We need the elbow housing of a 10 kg robot arm, 1,500 a year. It pivots on the lower arm and carries the rotating forearm tube and its gears in oil. Every kilogram here loads the shoulder, so keep it light.

Datum: middle of the elbow axis.

- Lower arm's head: 150 mm wide. Elbow bearings 40 × 68 × 19 start 86 mm out on each side.
- Tube axis: 135 mm up, pointing forward. Bearings 110 × 140 × 16 at 189 to 205 mm forward and 90 × 115 × 13 from 12 mm behind; front seal 120 × 140 × 12.
- Tube gear: 137 mm across, 15 to 31 mm behind. A layshaft runs 75 mm above the tube axis in a 28 × 12 bearing, with a 73 mm wheel.
- Motor plate: closes the rear, 78 mm behind.
- Pull rod: on a 25 mm pin 200 mm behind the elbow, 17 mm to one side; up to 12 kN.
- Elbow caps: 96 mm across, each on three M5 screws on an 82 mm circle.
- Motor tray: 200 mm wide inside, on two M6 screws in each ear, 48 and 66 mm behind the elbow and 59 mm up.
- Cable clamp: inside the ear away from the rod, 172 mm behind the elbow and 2 mm below it, with its foot 56 mm out; an M6 screw holds it from outside.

Ambient reaches 45 °C, the housing 70 °C.

Weight decides the material: A356 aluminium, sand cast round two cores, one for the room inside and one for the gap between the ears, and hardened to T6. Iron would be stiffer but over twice as heavy in the same shape.

A barrel round the tube, with an 11 mm wall, links both tube bearings and opens into the gearcase behind. Two ears reach down past the lower arm's head, 3 mm clear of it on each side.

The rod pulls 81 mm inboard of the middle of its ear, so it twists as well as bends it. That ear is 40 mm thick; the other is 20 mm. A boss reaches inward to hold the pin close to the rod.

Aluminium grows away from steel rings as it warms. Over 50 K the 140 mm seat opens by about 0.07 mm, so I bore it 0.09 mm tight, and the 115 mm seat 0.08 mm tight. The rings go into the heated housing. All seats on the tube's axis are machined in line, since the gears depend on it.

The part in build123d (millimetres):

```python
"""Upper arm housing. From the middle of the elbow axis, x runs to the rear, y up and z along the axis; the rod is on the -z side."""

import math
from collections import namedtuple
from build123d import *

SHOULDER_X, SHOULDER_Z = -100, 615  # the robot's shoulder axis from its upright axis and from its mounting face
ARM_L = 705
CRANK_L = 200
ELBOW_RISE = 135
FLANGE_Z = 85
DRAFT = 2
EDGE = 0.5
TIGHT = 0.02
FRONT_GRIP, REAR_GRIP = 0.09, 0.08  # the outer rings of the tube's bearings go into the aluminium housing at 130 C, stay tight in it up to 70 C, and have clearance C4 to make up for the grip
PITCH = {3: 0.5, 4: 0.7, 5: 0.8, 6: 1, 8: 1.25, 10: 1.5, 12: 1.75, 16: 2}
CLEAR = {3: 3.4, 4: 4.5, 5: 5.5, 6: 6.6, 8: 9, 10: 11, 12: 13.5, 16: 18.5}
SINK = {4: 8, 5: 10, 6: 11, 8: 15, 10: 20, 16: 36}  # counterbores and spot faces
RELIEF_H, CAST_BEVEL = 1.5, 1  # under the inner ring of a bearing in a blind seat; round the machined pads of castings
MARK_D, MARK_H = 3, 1  # two drilled marks stand side by side at each joint's zero
SHIFT = 0.4
BACKLASH = 0.02
FINE_BACKLASH = 0.01
Teeth = namedtuple("Teeth", "module count shift low high backlash", defaults=(BACKLASH,))
TUBE_TEETH, LAYSHAFT_TEETH = Teeth(1.25, 108, -SHIFT, -31, -15), Teeth(1.25, 12, SHIFT, -32, -13)
CROSS_TEETH, IDLER_TEETH, CHEEK_TEETH = (Teeth(1.5, count, 0, 54, 64, FINE_BACKLASH) for count in (18, 27, 60))


def centres(a, b):
    return a.module * (a.count + b.count) / 2


def polar(r, angle, about=(0, 0)):
    return about[0] + r * math.cos(math.radians(angle)), about[1] + r * math.sin(math.radians(angle))


def bolt_circle(d, count, start=0, about=(0, 0)):
    return [polar(d / 2, start + 360 * k / count, about) for k in range(count)]


def both_sides(points):
    return [(x, side * y) for x, y in points for side in (1, -1)]


MIDDLE = [(0, 0)]
Ring = namedtuple("Ring", "bore outside width")
Taper = namedtuple("Taper", "bore outside width cone cup")  # ISO 355
ELBOW_BEARING = Taper(40, 68, 19, 19, 14.5)
BALL_3001 = Ring(12, 28, 12)
BALL_6901 = Ring(12, 24, 6)
BALL_61822 = Ring(110, 140, 16)
BALL_61818 = Ring(90, 115, 13)
ROD_BEARING = Ring(25, 52, 23)
TUBE_SHIM = Ring(108, 114.6, 0.5)


def housed(ring, grip=TIGHT):
    """The bore round an outer ring; the smallest ring takes half the grip."""
    return ring.outside - (grip / 2 if ring is BALL_6901 else grip)


SEAT_R = 90
SEAT_Z = 152
GEAR_LINE = -48
CASE_R = 178
CASE_BACK = 100
TUB_TURN = -17
PAN_BOTTOM = 162
PAN_NECK_R = 124
CLAMP_PAD_R = 14
CLAMP_PAD_Z = 56
CRANK_WEB = (-62, -34)
PIN_WASHER = Ring(8.4, 34, 4)
ELBOW_BOSS_R = 54
ELBOW_BOSS_Z = 108
ELBOW_CAP_D = 96
ELBOW_CAP_SCREWS = bolt_circle(82, 3, 90)
EAR_IN, EAR_OUT = 78, 98
EAR = [(-122, 86, 8), (-12, -18, 57), (100, -6, 70), (204, -10, 33), (96, 30, -18), (66, 82, 12)]
TAIL_RIB, TAIL_RIB_H = [(40, -2, 12), (204, -2, 13)], 5
LEVER, LEVER_Z = [*EAR[1:5], (64, 32, 12)], -118  # the ear that the tie rod pulls on is twice as thick
BRIDGE = [(-112, 83, 9), (60, 83, 9)]
EAR_BLEND_Y, EAR_BLEND_Z, EAR_BLEND_R = 70.5, 74.5, 24
ROD_BOSS_R = 22
TAIL_CLAMP = (172, -2)
TAIL_CLAMP_SEAT = 89
SIDE_BOSSES, SIDE_BOSS_R, SIDE_BOSS_Z = [(-151, ELBOW_RISE), (4, ELBOW_RISE)], 15, 91
TRAY_SCREWS = [(48, 59), (66, 59)]
TRAY_HALF_W = 100
TRAY_FRONT = 38
BARREL_R, BARREL_ROOM_R, COLLAR_R, COLLAR_Z, NOSE_Z, BARREL_BLEND = 80, 69, 86, 165, 220, 20
GEARCASE = [(75, 0, 50), (70, 54, 20), (0, 0, 90), (-64, 66, 22), (0, 0, 90), (-64, -66, 22), (0, 0, 90), (70, -54, 20)]
GEARCASE_ROOM = [(75, 0, 40), (0, 0, 75)]
GEARCASE_FLOOR = -12
GEARCASE_LIP = -46
GEARCASE_Z = -78
HUMP = [(-34, 75, 47), (0, 72, 42), (72, 66, 26), (84, 60, 14)]  # z, height, radius
HUMP_ROOM = [(12, 71, 28), (68, 66, 16)]
LAYSHAFT_AT = (centres(LAYSHAFT_TEETH, TUBE_TEETH), 0)
PLATE_SCREWS, PLATE_DOWELS = both_sides([(96, 43), (0, 82), (-50, 78)]) + [(-82.5, 0)], [(60, 66), (-28, -81)]
TUBE_D = 128
TUBE_START = 223
FRONT_BEARING_Z = 189
IDLER_Z = -centres(IDLER_TEETH, CHEEK_TEETH)
CROSS_Z = IDLER_Z - centres(CROSS_TEETH, IDLER_TEETH)
CHEEK = [(0, 0, 60), (CROSS_Z, 0, 36)]
FORK_HALF_W = 39
TILT_R = 40
TILT_HALF_W = 35
TILT_NOSE_D = 68
NOSE_CAP_Z = 74
FLANGE_D = 63
FLANGE_T = 10
GEARBOX_2 = Plane(Pos(SHOULDER_X, 0, SHOULDER_Z) * Rot(90, 0, 0) * Rot(0, 0, GEAR_LINE))
ALONG_TUBE = Plane(origin=(0, ELBOW_RISE, 0), x_dir=(0, 1, 0), z_dir=(-1, 0, 0))
Holes = namedtuple("Holes", "kind at d mouth floor plane pitch", defaults=(Plane.XY, None))


def sunk(at, size, face, seat, far, plane=Plane.XY, d=None):
    """Counterbores from the face to the heads' seat, and clearance holes on to the far side."""
    return [Holes("spot", at, d or SINK[size], face, seat, plane), Holes("drill", at, CLEAR[size], seat, far, plane)]


def blind_seat(at, ring, mouth, floor, plane=Plane.XY):
    """A bearing's seat, with a relief under the inner ring."""
    return [Holes("bore", at, housed(ring), mouth, floor, plane), Holes("mill", at, round(0.78 * ring.outside), floor, floor + math.copysign(RELIEF_H, floor - mouth), plane)]


def zero_mark(at, face, plane=Plane.XY):
    return Holes("drill", [at], MARK_D, face, face - MARK_H, plane)


def facing(plane, angle):
    """The plane that looks outward from another's z axis at that angle; its y runs along the axis."""
    return Plane(plane.location * Rot(0, 0, angle) * Plane.YZ.location)


SHOULDER_MARK, ELBOW_MARK = 18, 13  # degrees ahead of the lower arm's line
MARKS = {
    "foot": zero_mark((0, SEAT_Z - 4), SEAT_R - 1.5, facing(Plane.XY, 90)), "pan": zero_mark((0, PAN_BOTTOM + 10), PAN_NECK_R - 5.5, facing(Plane.XY, 90 - TUB_TURN)),
    "frame": zero_mark((0, CASE_BACK + 20), CASE_R + 1.5, facing(GEARBOX_2, 90 + SHOULDER_MARK - GEAR_LINE)), "shoulder": zero_mark(polar(190, SHOULDER_MARK), 83.5),
    "head": zero_mark(polar(85, 180 - ELBOW_MARK, (ARM_L, 0)), 72), "ear": zero_mark(polar(66, -90 - ELBOW_MARK), EAR_OUT),
    "collar": zero_mark((0, NOSE_Z - 22), COLLAR_R, facing(ALONG_TUBE, 0)), "tube": zero_mark((0, TUBE_START + 6), TUBE_D / 2, Plane.YZ),
    "cheek": zero_mark((FORK_HALF_W + 5, 0), CHEEK[0][2] + 1, Plane.YZ), "tilt body": zero_mark((TILT_HALF_W - 6, 0), TILT_R - 1, Plane.YZ),
    "nose cap": zero_mark((NOSE_CAP_Z - 4, 0), TILT_NOSE_D / 2, Plane.ZX), "flange": zero_mark((FLANGE_Z - FLANGE_T + 4, 0), FLANGE_D / 2, Plane.ZX)}
HOUSING_HOLES = [
    Holes("recess", MIDDLE, ELBOW_CAP_D + 2, LEVER_Z, -ELBOW_BOSS_Z),
    *[holes for s in (1, -1) for holes in (
        Holes("bore", MIDDLE, housed(ELBOW_BEARING, 2 * TIGHT), s * ELBOW_BOSS_Z, s * (EAR_IN - 1)), Holes("tap", ELBOW_CAP_SCREWS, 5, s * ELBOW_BOSS_Z, s * (ELBOW_BOSS_Z - 14)),
        Holes("tap", SIDE_BOSSES, 8, s * SIDE_BOSS_Z, s * (SIDE_BOSS_Z - 12)), Holes("tap", TRAY_SCREWS, 6, s * TRAY_HALF_W, s * (TRAY_HALF_W - 15)))],
    Holes("recess", [(CRANK_L, 0)], PIN_WASHER.outside + 1, LEVER_Z, CRANK_WEB[0]), Holes("bore", [(CRANK_L, 0)], ROD_BEARING.bore, CRANK_WEB[0], CRANK_WEB[1] + 3),
    *sunk([TAIL_CLAMP], 6, EAR_OUT + TAIL_RIB_H, TAIL_CLAMP_SEAT, CLAMP_PAD_Z - 1),
    Holes("bore", MIDDLE, housed(BALL_61822, FRONT_GRIP), NOSE_Z, FRONT_BEARING_Z, ALONG_TUBE),
    Holes("bore", MIDDLE, housed(BALL_61818, REAR_GRIP), GEARCASE_FLOOR, GEARCASE_FLOOR + BALL_61818.width + TUBE_SHIM.width, ALONG_TUBE),
    *blind_seat([LAYSHAFT_AT], BALL_3001, GEARCASE_FLOOR, GEARCASE_FLOOR + BALL_3001.width, ALONG_TUBE),
    Holes("tap", PLATE_SCREWS, 5, GEARCASE_Z, GEARCASE_Z + 12, ALONG_TUBE), Holes("ream", PLATE_DOWELS, 5, GEARCASE_Z, GEARCASE_Z + 10, ALONG_TUBE)]
CUT = Mode.SUBTRACT


def belt(circles, grow=0):
    """The outline that runs anticlockwise round circles (x, y, radius); a negative radius is a hollow."""
    circles = [(x, y, r + grow) for x, y, r in circles]
    with BuildSketch() as outline:
        if len(circles) == 1:
            with Locations(circles[0][:2]):
                Circle(circles[0][2])
        else:
            pairs = list(zip(circles, circles[1:] + circles[:1]))
            ways = [math.degrees(math.atan2(b[1] - a[1], b[0] - a[0]) - math.acos((a[2] - b[2]) / math.dist(a[:2], b[:2]))) for a, b in pairs]
            with BuildLine():
                for k, (a, b) in enumerate(pairs):
                    wrap = (ways[k] - ways[k - 1]) % (360 if a[2] > 0 else -360)
                    ThreePointArc(*(polar(a[2], ways[k] - wrap * share, a) for share in (1, 0.5, 0)))
                    Line(polar(a[2], ways[k], a), polar(b[2], ways[k], b))
            make_face()
    return outline.face()


def disc(r, at=(0, 0)):
    return belt([(*at, r)])


def polygon(points, corner=0):
    with BuildSketch() as outline:
        with BuildLine():
            Polyline(*points, close=True)
        make_face()
        if corner:
            fillet(outline.vertices(), corner)
    return outline.face()


def pad(outline, z0, z1, plane=Plane.XY, draft=0, edge=0, mode=Mode.ADD):
    """Extrudes an outline from z0 to z1 of the plane, narrowing by the draft, with the far edge rounded."""
    way = plane.z_dir * math.copysign(1, z1 - z0)
    face = plane.offset(z0) * outline
    with BuildPart() as feature:
        extrude(face if face.normal_at().dot(way) > 0 else -face, abs(z1 - z0), taper=draft)
        if edge:
            fillet(feature.faces().sort_by(Axis((0, 0, 0), way))[-1].edges(), edge)
    add(feature.part, mode=mode)


def boss(outline, z0, z1, plane=Plane.XY, edge=0, mode=Mode.ADD):
    """A pad or pocket of a casting."""
    pad(outline, z0, z1, plane, DRAFT, edge, mode)


def bevelled_boss(outline, z0, z1, stock=0, plane=Plane.XY, draft=DRAFT, bevel=CAST_BEVEL):
    """A pad that is faced at z1. Its rim is cast with a bevel, so that the cut leaves no square edge."""
    s = math.copysign(1, z1 - z0)
    with BuildPart() as feature:
        pad(outline, z0, z1 - s * bevel, plane, draft)
        extrude(feature.faces().sort_by(Axis((0, 0, 0), s * plane.z_dir))[-1], bevel + stock, taper=45)
    add(feature.part)


def spin(points, plane=Plane.XY, corner=0, mode=Mode.ADD):
    """Revolves a half section of (radius, z) about the plane's z."""
    revolve(plane * (Plane.XZ * polygon(points, corner)), Axis(plane.origin, plane.z_dir), mode=mode)


def hole_section(holes):
    """Half section (radius, depth) of a hole. Taps and reamers follow a drill that goes deeper."""
    r, depth = holes.d / 2, abs(holes.floor - holes.mouth)
    if holes.kind in ("bore", "recess"):
        return [(0, -1), (r + EDGE, -1), (r + EDGE, 0), (r, EDGE), (r, depth), (0, depth)]
    wall = [(0, -1), (r, -1), (r, depth)]
    if holes.kind in ("mill", "spot"):
        return [*wall, (0, depth)]
    if holes.kind != "drill":
        d, full = pilot(holes)
        wall[2:] = [(r, full), (d / 2, full)] if holes.kind == "ream" else [(r, depth), (d / 2, depth), (d / 2, full)]
        depth = full
    return [*wall, (0, depth + 0.6 * wall[-1][0])]


def pilot(holes):
    """Diameter and full depth of the drill before a tap or reamer."""
    depth = abs(holes.floor - holes.mouth)
    if holes.kind == "ream":
        return holes.d - (0.2 if holes.d <= 13 else 0.5), depth + 1
    pitch = holes.pitch or PITCH[holes.d]
    return round(holes.d - pitch + 0.01, 1), depth + 2 * pitch


def drill(patterns):
    """Cuts patterns of holes."""
    for holes in patterns:
        way = math.copysign(1, holes.floor - holes.mouth)
        with BuildPart() as cutter:
            spin([(r, holes.mouth + way * depth) for r, depth in hole_section(holes)])
        with Locations([holes.plane.location * Pos(*at) for at in holes.at]):
            add(cutter.part, mode=CUT)


def housing_room(past=5):
    """The cored room in the upper arm housing."""
    with BuildPart() as room:
        rear, front = BALL_61818.outside / 2 - 4, BALL_61822.outside / 2 - 5
        spin([(0, GEARCASE_FLOOR - 1), (rear, GEARCASE_FLOOR - 1), (rear, 8), (BARREL_ROOM_R, 24), (BARREL_ROOM_R, COLLAR_Z), (front, COLLAR_Z + 12), (front, NOSE_Z + past), (0, NOSE_Z + past)], ALONG_TUBE)
        pad(belt(GEARCASE_ROOM), GEARCASE_Z - past, GEARCASE_FLOOR, ALONG_TUBE, edge=3)
        loft([ALONG_TUBE.offset(z) * disc(r, (x, 0)) for z, x, r in HUMP_ROOM], ruled=True)
    return room.part


def housing_outside(stock=0):
    with BuildPart() as shoulders:  # the ears roll over into the bridge
        for s in (1, -1):
            boss(polygon([(x, EAR_BLEND_Y + y) for x, way in ((EAR[0][0] - 20, -1), (TRAY_FRONT - 3, 1)) for y in (0, EAR_BLEND_R + 2)[::way]]), s * (EAR_OUT + 1), s * EAR_BLEND_Z)
        pad(belt([(EAR_BLEND_Y, s * EAR_BLEND_Z, EAR_BLEND_R) for s in (1, -1)]), -NOSE_Z, NOSE_Z, Plane.YZ, mode=CUT)
    with BuildPart() as housing:
        with BuildSketch(ALONG_TUBE.location * Plane.XZ.location) as barrel:
            add(polygon([(0, GEARCASE_Z), (BARREL_R + 4, GEARCASE_Z), (BARREL_R + 4, -10), (BARREL_R, 0), (BARREL_R, COLLAR_Z - 8), (COLLAR_R, COLLAR_Z + 4), (COLLAR_R, NOSE_Z - 12),
                         (COLLAR_R - 6, NOSE_Z - 2), (COLLAR_R - 6, NOSE_Z - CAST_BEVEL), (COLLAR_R - 6 - CAST_BEVEL - stock, NOSE_Z + stock), (0, NOSE_Z + stock)]))
            fillet(barrel.vertices().filter_by_position(Axis.Y, COLLAR_Z - 9, NOSE_Z - 11), BARREL_BLEND)
        revolve(barrel.sketch, Axis(ALONG_TUBE.origin, ALONG_TUBE.z_dir))
        pad(belt(GEARCASE), GEARCASE_Z - stock, GEARCASE_LIP, ALONG_TUBE, edge=12)
        pad(belt(GEARCASE_ROOM, 8), GEARCASE_Z, GEARCASE_FLOOR + 8, ALONG_TUBE, edge=14)
        loft([ALONG_TUBE.offset(z) * disc(r, (x, 0)) for z, x, r in HUMP], ruled=True)
        for s in (1, -1):
            pad(belt(BRIDGE), 0, s * (EAR_IN + 2))
            boss(belt(EAR), s * (EAR_IN + EDGE), s * EAR_OUT, edge=5)
            pad(belt(EAR), s * (EAR_IN + EDGE), s * EAR_IN, draft=45)
            boss(belt([(*at, 9) for at in TRAY_SCREWS]), s * (EAR_OUT - 6), s * (TRAY_HALF_W + stock))
            for at in SIDE_BOSSES:
                bevelled_boss(disc(SIDE_BOSS_R + 3, at), s * (BARREL_R - 6), s * SIDE_BOSS_Z, stock, draft=12)
        add(shoulders.part, mode=CUT)
        bevelled_boss(disc(ROD_BOSS_R + 3, (CRANK_L, 0)), -EAR_IN, CRANK_WEB[1], stock)
        boss(belt(LEVER, -1), 6 - EAR_OUT, LEVER_Z, edge=5)
        boss(belt(TAIL_RIB), EAR_OUT - 1, EAR_OUT + TAIL_RIB_H, edge=4)
        bevelled_boss(disc(ELBOW_BOSS_R), EAR_OUT - 1, ELBOW_BOSS_Z, stock, draft=15)
        bevelled_boss(disc(ELBOW_BOSS_R + 2), 1 - EAR_OUT, LEVER_Z)
        boss(disc(CLAMP_PAD_R - 3, TAIL_CLAMP), EAR_IN, CLAMP_PAD_Z)
    return housing.part


with BuildPart() as housing:
    add(housing_outside())
    add(housing_room(), mode=CUT)
    drill([*HOUSING_HOLES, MARKS["ear"], MARKS["collar"]])

result = housing.part
```
